The connector box behind a robot's base needs a mounting wall. Seen from behind, u runs right from the centreline and v up from the foot.

- Base: a rim 124 mm wide, v 59 to 221, with M4 threads at u/v ±30/65, ±55.5/84, ±55.5/196 and ±30/215.
- Hood: 1.5 mm stainless sheet, 120 × 140 mm with 27 mm cut corners, v 70 to 210, welded on behind.
- Power connector: body 14 × 32 mm at −40/110, M3 screws 20 mm above and below. Signal connector: 12 × 24 mm at 40/110, screws at 16 mm.
- Circuit board: on M3 standoffs at ±23/±21 round −18/158.
- Passing through: four 4 mm air tubes at u 13 to 40, v 155 to 175, and six 3 mm leads at u −26 to −10, v 149.
- Four M4 earth lugs.

Dry cell; 400 a year.

Everything here is a hole in a flat wall, so one laser-cut sheet does it. It is 304 stainless, which welds to the hood and gives the earth lugs bare metal without a coating to scrape off.

I make it 3 mm thick. That is six turns of M3 thread, enough for the connectors and standoffs to screw straight in without loose nuts. The earth screws do have nuts, in a row at v 192 above the board.

The outline is 124 × 160 mm with cut corners, like the base's rim. The connector openings have 0.3 mm of play all round. One window, 38 × 40 mm, passes the air tubes and another, 34 × 15 mm, the leads, both with rounded corners. A third window lies between the connectors.

CAD program (build123d, mm):

```python
"""Box flange."""

from math import acos, radians, sin, tan
from typing import NamedTuple
from build123d import *

X, Y, Z = Vector(1, 0, 0), Vector(0, 1, 0), Vector(0, 0, 1)
PITCH = {3: 0.5, 4: 0.7, 5: 0.8, 6: 1, 8: 1.25, 10: 1.5}
CLEARANCE = {3: 3.4, 4: 4.5, 5: 5.5, 6: 6.6}


class Holes(NamedTuple):
    """Equal holes from their mouths; way points out of the piece. kind: drill, tap, ream or flat."""

    points: list
    way: Vector
    d: float
    depth: float
    kind: str = "drill"
    through: bool = True

    @property
    def drilled(self):
        """Depth of the full drilled diameter."""
        return self.depth + (0 if self.through else {"tap": 1.6 * PITCH.get(self.d, 0), "ream": 0.6}.get(self.kind, 0))

    @property
    def drill(self):
        return round(self.d - {"tap": PITCH.get(self.d, 0), "ream": 0.2}.get(self.kind, 0), 2)


class Bolts(NamedTuple):
    """Equal screws. The points lie on the joint face, way points to the heads, grip is what they clamp."""

    points: list
    way: Vector
    m: int
    length: int
    grip: float
    standard: str = "ISO4762"

    def tapped(self, through=0):
        return Holes(self.points, self.way, self.m, through or self.length - self.grip + 1.6 * PITCH[self.m], "tap", bool(through))

    def clear(self, extra=0):
        return Holes([p + self.way * (self.grip + extra) for p in self.points], self.way, CLEARANCE[self.m], self.grip + extra)

    def sunk(self, d, depth):
        """Counterbores or spot faces for the heads."""
        return Holes([p + self.way * (self.grip + depth) for p in self.points], self.way, d, depth, "flat", False)

    def on(self, plane):
        return self._replace(points=[plane.from_local_coords(p) for p in self.points], way=plane.from_local_coords(self.way) - plane.origin)


def at_x(x, points):
    return [Vector(x, y, z) for y, z in points]


def at_z(z, points):
    return [Vector(x, y, z) for x, y in points]


def box(u0, u1, v0, v1):
    return [(u0, v0), (u1, v0), (u1, v1), (u0, v1)]


def both_u(points):
    """The points and their mirror images in u, as one closed run."""
    return [*points, *[(-u, *rest) for u, *rest in reversed(points) if u]]


NECK_FACE = -102
BOX_SCREWS = both_u([(30, 65), (55.5, 84), (55.5, 196), (30, 215)])
BOX_FLANGE = 3
BOX_BOLTS = Bolts(at_x(NECK_FACE, BOX_SCREWS), -X, 4, 10, BOX_FLANGE)
BOX_PLANE = Plane((NECK_FACE, 0, 0), -Y, -X)
BOX_OUTLINE = both_u([(40, 60), (62, 82), (62, 198), (40, 220)])
CONNECTOR_AT = (40, 110)
CONNECTORS = {"Connector": ((-CONNECTOR_AT[0], CONNECTOR_AT[1]), (14, 32), 20), "Signal connector": (CONNECTOR_AT, (12, 24), 16)}
CONNECTOR_BOLTS = Bolts(
    at_z(BOX_FLANGE, [(u, v + s * ears) for (u, v), _, ears in CONNECTORS.values() for s in (-1, 1)]), Z, 3, 5, 2
).on(BOX_PLANE)
BOX_WINDOWS = [box(10, 48, 146, 186), box(-35, -1, 142, 157), box(-28, 28, 76, 130)]
BOARD_THICK = 1.6
BOARD_STANDOFF = 6
BOARD_AT = (-18, 158)
BOARD_PLANE = Plane(BOX_PLANE.from_local_coords((*BOARD_AT, BOX_FLANGE + BOARD_STANDOFF)), -Y, -X)
BOARD_HOLES = box(-23, 23, -21, 21)
BOARD_BOLTS = Bolts(at_z(0, BOARD_HOLES), Z, 3, 6, BOARD_THICK, "ISO7380").on(BOARD_PLANE)
BOARD_POSTS = Holes([p + X * BOARD_STANDOFF for p in BOARD_BOLTS.points], -X, 3, BOX_FLANGE, "tap")
EARTHS = [(-21 + 14 * k, 192) for k in range(4)]
LUG_THICK = 0.8
EARTH_BOLTS = Bolts(at_z(-LUG_THICK, EARTHS), Z, 4, 8, LUG_THICK + BOX_FLANGE)


def grown(points, by, r=0):
    """A polygon moved outward, as (u, v, corner radius); the radii that its points give grow with it."""
    corners = [Vector(*p[:2]) for p in points]
    hand = 1 if sum(a.cross(b).Z for a, b in zip(corners, corners[1:] + corners[:1])) > 0 else -1
    out = []
    for before, p, after, given in zip(corners[-1:] + corners, corners, corners[1:] + corners[:1], points):
        a, b = (p - before).normalized(), (after - p).normalized()
        at = p + (a + b).cross(Z) * (hand * by / (1 + a.dot(b)))
        convex = 1 if a.cross(b).Z * hand > 0 else -1
        out.append((at.X, at.Y, max(given[2] + by * convex, 0) if len(given) > 2 else r))
    return out


def outline(points, r=0, by=0):
    """A closed run of lines with rounded corners, in XY."""
    points = grown(points, by, r)
    corners, ends = [Vector(*p[:2]) for p in points], []
    for before, p, after, (_, _, radius) in zip(corners[-1:] + corners, corners, corners[1:] + corners[:1], points):
        a, b = (before - p).normalized(), (after - p).normalized()
        half = acos(a.dot(b)) / 2
        if radius < 0.05 or half > radians(87.5):
            ends.append((p,))
        else:
            ends.append(
                (p + a * (radius / tan(half)), p + (a + b).normalized() * (radius / sin(half) - radius), p + b * (radius / tan(half)))
            )
    edges = []
    for here, there in zip(ends, ends[1:] + ends[:1]):
        if len(here) > 1:
            edges.append(Edge.make_three_point_arc(*here))
        edges.append(Edge.make_line(here[-1], there[0]))
    return Wire(edges)


def sketch(points, r=0, plane=Plane.XY, by=0):
    return plane * Face(outline(points, r, by))


def chamfered(profile):
    """(r, z) points; a third number is a chamfer at that corner."""
    out = []
    for before, p, after in zip(profile[-1:] + profile, profile, profile[1:] + profile[:1]):
        at = Vector(*p[:2])
        cut = [at + (Vector(*q[:2]) - at).normalized() * p[2] for q in (before, after)] if len(p) > 2 and p[2] else [at]
        out += [(round(c.X, 4), round(c.Y, 4)) for c in cut]
    return out


def section(profile):
    """Half section of a turned piece, to revolve about Z."""
    return sketch(chamfered(profile), plane=Plane.XZ)


def turned(profile, plane=Plane.XY):
    return plane * Solid.revolve(section(profile), 360, Axis.Z)


def hole_tools(holes):
    """Blind holes end in a 140 degree point."""
    r, core, depth = holes.d / 2, holes.drill / 2, holes.drilled
    end = [(r, -holes.depth)]
    if not holes.through and holes.kind != "flat":
        end += [(core, -holes.depth), (core, -depth)] * (core < r) + [(0, -depth - core * tan(radians(20)))]
    else:
        end.append((0, -depth))
    tool = turned([(0, 0), (r, 0), *end])
    return [tool.moved(Plane(p, z_dir=holes.way).location) for p in holes.points]


def drill(*groups):
    for holes in groups:
        add(hole_tools(holes), mode=Mode.SUBTRACT)


def flat(holes, plane):
    """The same holes, seen from a sheet that lies on the plane."""
    return holes._replace(points=[plane.to_local_coords(p) for p in holes.points], way=plane.to_local_coords(plane.origin + holes.way))


with BuildPart() as flange:
    with BuildSketch():
        add(sketch(BOX_OUTLINE, 8))
        add([sketch(window, 4) for window in BOX_WINDOWS], mode=Mode.SUBTRACT)
        for at, (width, height), _ in CONNECTORS.values():
            with Locations(at):
                RectangleRounded(width + 0.6, height + 0.6, 0.5, mode=Mode.SUBTRACT)
    extrude(amount=BOX_FLANGE)
    drill(
        EARTH_BOLTS.clear(), *[flat(holes, BOX_PLANE) for holes in (BOX_BOLTS.clear(), BOARD_POSTS, CONNECTOR_BOLTS.tapped(BOX_FLANGE))]
    )

result = flange.part
```
